Each of two rods in an air cylinder leaves its barrel through a cover that guides it, seals it and ends the outward stroke. Measure from the cover's outer face.

- Housing: a 17 mm seat down to 7 mm, then a step and the honed 16 mm barrel. A circlip lies just outside the cover.
- Rod: 7.97 mm, running in two bought bronze bushes, 12 mm outside and 12 mm long. They must align with the barrel.
- Rod seal 8 x 12 x 4 with a wiper lip facing out; O-ring 14.5 x 1.5 against the seat.
- A rubber buffer, 14.5 mm across, strikes the inner end at 30.5 mm with up to 650 N, outwards.
- Air to 1.2 MPa at proof.
- The fitting press gives 5 kN.
- Quantity: 10,000 a year.

Alignment with the barrel decides the shape. A pilot 23.5 mm long and 16.01 mm across is pressed into the 16 mm bore, so the barrel places the bushes. I estimate 3.5 kN to press it, to be tested, which is inside the press's 5 kN and well above the 650 N blow.

It is turned from 6061-T6, with the pilot and bush seat cut in one chucking. It stays bare, because a coating would tighten the fit.

The 12 mm bush seat leaves a 2 mm wall. It starts at 6.2 mm, which holds both bushes and 0.3 mm between them, so the inner one can always be pressed flush. The 16.9 mm head carries both seals. Its O-ring groove is 14.6 mm across and squeezes the cord 20 %, with 1.3 mm of metal between it and the rod seal's groove. A 20 degree nose starts the pilot in the bore.

CAD program (build123d, mm):

```python
"""Front cover. Outer face on z = 0. The head holds both seals; the long pilot is pressed into the barrel and fixes the bushes there."""

import math
from build123d import *

BORE = 16
LEAD = 0.3  # lead-in chamfers
SEAT_D = 17
RAMP_ANGLE = 20  # of the pilot's nose, measured from the axis
BUSH_D = 12
BUSH_L = 12
BUSHES = 2
BUSH_GAP = 0.3  # between the two, so that the inner one can always be pressed flush with the cover
COVER_PLAY = 0.1
PILOT_PRESS, PILOT_LEAD = 0.01, 0.8  # the barrel's anodising and the swell from the bushes raise this press fit to about 0.03
FRONT_L, FRONT_HEAD_L, FRONT_RING_AT = 30.5, 7, 3
ROD_HOLE = 8.3
WIPER_D, WIPER_L = 10, 1
ROD_SEAL_D, ROD_SEAL_L = 12, 4
RING_GROOVE_D = 14.6
RING_GROOVE_W = 2
BUSH_SEAT_AT = FRONT_L - BUSHES * BUSH_L - BUSH_GAP


def half_section(*corners):
    """The face to revolve about Z, through (diameter, z) corners."""
    with BuildSketch(Plane.XZ) as half:
        with BuildLine():
            Polyline(*[(d / 2, z) for d, z in corners], close=True)
        make_face()
    return half.sketch


def circles(builder, *places):
    """The round edges of a turned piece at these (diameter, z)."""
    return [e for e in builder.edges().filter_by(GeomType.CIRCLE) if any(abs(2 * e.radius - d) + abs(e.arc_center.Z - z) < 1e-4 for d, z in places)]


head, pilot, ring_end, seal_end = SEAT_D - COVER_PLAY, BORE + PILOT_PRESS, FRONT_RING_AT + RING_GROOVE_W, WIPER_L + ROD_SEAL_L
nose = pilot - 2 * PILOT_LEAD * math.tan(math.radians(RAMP_ANGLE))
with BuildPart() as cover:
    revolve(half_section((WIPER_D, 0), (head, 0), (head, FRONT_RING_AT), (RING_GROOVE_D, FRONT_RING_AT), (RING_GROOVE_D, ring_end), (head, ring_end),
                         (head, FRONT_HEAD_L), (pilot, FRONT_HEAD_L), (pilot, FRONT_L - PILOT_LEAD), (nose, FRONT_L), (BUSH_D, FRONT_L), (BUSH_D, BUSH_SEAT_AT),
                         (ROD_HOLE, BUSH_SEAT_AT), (ROD_HOLE, seal_end), (ROD_SEAL_D, seal_end), (ROD_SEAL_D, WIPER_L), (WIPER_D, WIPER_L)), Axis.Z)
    chamfer(circles(cover, (BUSH_D, FRONT_L), (WIPER_D, 0)), LEAD)

result = cover.part
```
